We need the upright at the front left corner of a welded cabinet frame, 40 a year. It joins a bottom rail and a top rail, both 38 mm square tube with 3 mm corner radii. Their outer faces are 690 mm apart, and their ends are cut at 45° for a corner joint. The post stays flush with them on every side.

A 6 kg door hangs on its front face by two hinges. Their M6 countersunk screws lie 21 mm from the post's outer side face, at 108, 142, 548 and 582 mm above the lower rail's underside. The leaves must lie flat. The door's centre of gravity is 284 mm from the hinge pins, and the hinges are 440 mm apart. On an uneven floor the post also carries up to 736 N of the machine's weight. Once the frame is welded, nobody can reach inside. It stands in a dry laboratory.

The loads are small. The door pulls each hinge with 59 N x 284 / 440 = 38 N, and 736 N of weight gives less than 3 MPa in a tube 38 x 38 x 2. Matching the rails and getting threads into a closed tube decide the shape.

I saw the post from S235 square tube, which welds readily to the rails. Both ends are mitred at 45°: 690 mm on the outer side, 614 mm on the inner. The mitres also close the tube's ends.

A 2 mm wall would hold only two turns of an M6 thread. So the front wall gets four 9 mm holes for M6 rivet nuts, which are set from outside. Each hole is countersunk to 10 mm, so the nut's head sits flush and the hinge leaf lies flat. Only the front wall is drilled.

The part in OpenSCAD (millimetres):

```openscad
// Hinge post, lying along x: x = 0 is the lower rail's underside, z = 0 the outer side face, and the front faces +y.

$fn = 96;

SIDES = [-1, 1];
BAY_TOP = 785;
FRAME_Z = 95;
TUBE = 38;
TUBE_WALL = 2;
TUBE_R = 3;
RIVET_NUT_D = 9;
RIVET_NUT_HEAD = 10;
BAY_Z = (FRAME_Z + BAY_TOP) / 2;
LEAF_HOLE = 17;
HINGE_SPAN = 440;
eps = 0.01;

// Heights of the hinges above the floor, which is FRAME_Z below the post, and the rivet nuts along the post
HINGES = [for (side = SIDES) BAY_Z + side * HINGE_SPAN / 2];
POST_NUTS = [for (hinge = HINGES, side = SIDES)
    [hinge + side * LEAF_HOLE - FRAME_Z, TUBE / 2, TUBE - LEAF_HOLE]];

module rounded_square(size, r) {
    offset(r = r) square(size - 2 * r, center = true);
}

// Wedge that cuts a 45 degree mitre at the start of a tube
module mitre() {
    rotate([90, 0, 0])
        linear_extrude(2 * TUBE, center = true)
            polygon([[-eps, -eps], [TUBE + eps, TUBE + eps], [-eps, TUBE + eps]]);
}

// Square tube along x with its outer face on z = 0, mitred at both ends.
module frame_tube(length) {
    difference() {
        rotate([90, 0, 90])
            linear_extrude(length)
                translate([0, TUBE / 2])
                    difference() {
                        rounded_square(TUBE, TUBE_R);
                        rounded_square(TUBE - 2 * TUBE_WALL, TUBE_R - TUBE_WALL);
                    }
        mitre();
        translate([length, 0, 0]) mirror([1, 0, 0]) mitre();
    }
}

module rivet_nut_holes(points) {
    for (point = points)
        translate(point) rotate([-90, 0, 0]) {
            translate([0, 0, -TUBE_WALL - eps])
                cylinder(h = TUBE_WALL + 2 * eps, d = RIVET_NUT_D);
            // 90 degree countersink
            translate([0, 0, -RIVET_NUT_HEAD / 2])
                cylinder(h = RIVET_NUT_HEAD / 2 + eps, r1 = 0, r2 = RIVET_NUT_HEAD / 2 + eps);
        }
}

difference() {
    frame_tube(BAY_TOP - FRAME_Z);
    rivet_nut_holes(POST_NUTS);
}
```
